- Stiffens a battery box's door along its hinge line. A gas spring pushes near one end only and would otherwise twist the 1.2 mm sheet.
- Datum: the hinge line, at the middle of the door; sizes in mm.
- The spring's bracket joins this part from below at -224. Two 15 mm uprights on the door's back join it from below at -145 and +145.
- The spring's torque about the hinge is at most 9 N m.
- Four hinge nuts, 8.7 across and 2 high, stand on the door's back 18 below the hinge line, at ±128 and ±162. Their screws stick out 2.8.
- Free space: from -236 to +236, and from 9 below the hinge line downward.
- Damp air. 100 a year.

Twisting calls for a closed section. A 20 mm square tube with 1.2 mm wall encloses 353 mm², so 9 N m gives 9,000 / (2 x 353 x 1.2) = 11 MPa of shear. An open angle of the same sheet would be far softer in twist.

The hinge nuts lie just where the tube wants to be. I don't move it away from the hinge line. Instead, four 10 mm holes go through the wall that faces the door, and nuts and screw ends disappear inside the tube. The tube lies from 10 to 30 mm below the hinge line, so the holes are 2 mm above its middle.

At 460 mm it reaches past the spring's bracket and stays 6 mm clear of the opening at each end. It is S235, sawn square, drilled, and welded to the door. Once the spring's bracket and the uprights are welded on too, the whole is painted against the damp.

The model, in OpenSCAD:

```openscad
// Door rail. A tube along the hinge line, over the hinges' nuts. It takes the gas spring's torque from the spring's bracket to both uprights, so that the sheet isn't twisted.
//
// The origin is the tube's middle, 20 below the hinge line; x runs along the tube, y up and z toward the door.

$fn = 96;

TUBE_WALL = 2;
TUBE_R = 3;
DOOR_SEAM = 352;
HINGE_SCREWS = [34, 36];
HINGE_PITCH = 290;
DOOR_RAIL = 20;
DOOR_RAIL_L = 460;
DOOR_RAIL_Z = DOOR_SEAM - 20;
DOOR_WALL = 1.2;
NUT_ROOM = 10;

function corner_r(wall) = TUBE_R * wall / TUBE_WALL;

module rounded_square(side, r) {
    offset(r = r) square(side - 2 * r, center = true);
}

module square_tube(length, side, wall) {
    rotate([90, 0, 90])
        linear_extrude(length, center = true)
            difference() {
                rounded_square(side, corner_r(wall));
                rounded_square(side - 2 * wall, corner_r(wall) - wall);
            }
}

// [place along the rail, height] of the screws in the lower leaves
DOOR_RAIL_HOLES = [
    for (hinge = [-1, 1], screw = [-1, 1])
        [(hinge * HINGE_PITCH + screw * HINGE_SCREWS[0]) / 2,
         DOOR_SEAM - HINGE_SCREWS[1] / 2 - DOOR_RAIL_Z]
];

difference() {
    square_tube(DOOR_RAIL_L, DOOR_RAIL, DOOR_WALL);
    for (p = DOOR_RAIL_HOLES)
        translate(p) cylinder(h = DOOR_RAIL, d = NUT_ROOM);
}
```
